Two status lights glow through a robot's faceplate, and each needs a window that spreads the light of small LEDs into one even bar. The faceplate is 2 mm thick and hollow, curved to a 215 mm radius about a crosswise axis in front of it; its slot is 11.2 x 26.2 mm with round ends, centred 53.5 mm from the middle of the face, and the LED board lies about 9 mm behind the front surface there, less toward the middle of the face. Balls may strike it at table tennis speed, it is fitted from behind, and 40,000 are needed a year.

A returned ball can hit the window, so it is polycarbonate, in a diffusing grade that blends the LEDs into one bar.

The body is 11 x 26 mm, 0.1 mm smaller than the slot all round. It follows the face's 215 mm curve and stands 0.2 mm proud, so a small error in depth doesn't show as a sunken edge.

Behind the plate a flange 1.1 mm thick reaches 1.5 mm past the body on every side. A blow from the front presses the flange away from the plate, so it is glued there. From behind, the flange sets the depth and hides the glue line.

The piece is moulded along the direction of the light, parted at the flange. The gate also sits on the flange, where the faceplate covers its mark. Both windows are the same moulding, one turned by 180 degrees.

CAD program (build123d, mm):

```python
"""Lens, as it sits in the upper slot. The origin lies 119 mm straight behind the middle of the face; the front is toward -y, and z is up."""

import math
from build123d import *

DRAFT = math.tan(math.radians(0.7))
FACE_Y, FACE_R, FACE_T = -119.5, 215, 2
LENS_W, LENS_L, LENS_Z = 11, 26, 53.5
SIDE, FRONT = Plane.YZ, Plane.XZ  # heights on them are +x and -y


def cone(d, a, b, at=(0, 0), plane=Plane.XY, draft=1):
    """A post of diameter d at height a that narrows toward b; it widens if draft is negative."""
    foot = Plane(plane.from_local_coords((*at, a)), plane.x_dir, plane.z_dir * math.copysign(1, b - a))
    return Solid.make_cone(d / 2, d / 2 - draft * DRAFT * abs(b - a), abs(b - a), foot) if draft else Solid.make_cylinder(d / 2, abs(b - a), foot)


def rod(d, a, b, at=(0, 0), plane=Plane.XY):
    return cone(d, a, b, at, plane, 0)


def outline(points, radius=0, gap=0):
    """A polygon with round corners, drawn in by gap."""
    area = sum(a[0] * b[1] - a[1] * b[0] for a, b in zip(points, [*points[1:], points[0]]))
    corners = []
    for k, point in enumerate(points):
        one, two = ((Vector(b) - Vector(a)).normalized().rotate(Axis.Z, math.copysign(90, area)) for a, b in ((points[k - 1], point), (point, points[(k + 1) % len(points)])))
        corners.append(Vector(point) + (one + two) * gap / (1 + one.dot(two)))
    face = Face(Wire.make_polygon(corners))
    return (face.fillet_2d(radius - gap, face.vertices()) if radius else face).outer_wire()


def slab(points, a, b, plane=Plane.XY, radius=0, draft=1):
    """The polygon at height a, drafted toward b."""
    return Solid.make_loft([plane.offset(a) * outline(points, radius), plane.offset(b) * outline(points, radius, draft * DRAFT * abs(b - a))], True)


def rect(u0, u1, v0, v1):
    return [(u0, v0), (u1, v0), (u1, v1), (u0, v1)]


def face_layer(a, b, half=60):
    """What lies between a and b behind the hollow face."""
    at = (FACE_Y + 0.5 - FACE_R, 0)
    return rod(2 * (FACE_R + b), -half, half, at, SIDE) - rod(2 * (FACE_R + a), -half, half, at, SIDE)


def lens_bar(gap, z=LENS_Z):
    return slab(rect(-LENS_W / 2 - gap, LENS_W / 2 + gap, z - LENS_L / 2 - gap, z + LENS_L / 2 + gap), 110, 140, FRONT, LENS_W / 2 + gap - 0.1, 0)


with BuildPart() as lens:
    add(lens_bar(0) & face_layer(-0.2, FACE_T))
    add(lens_bar(1.5) & face_layer(FACE_T, FACE_T + 1.1))

result = lens.part
```
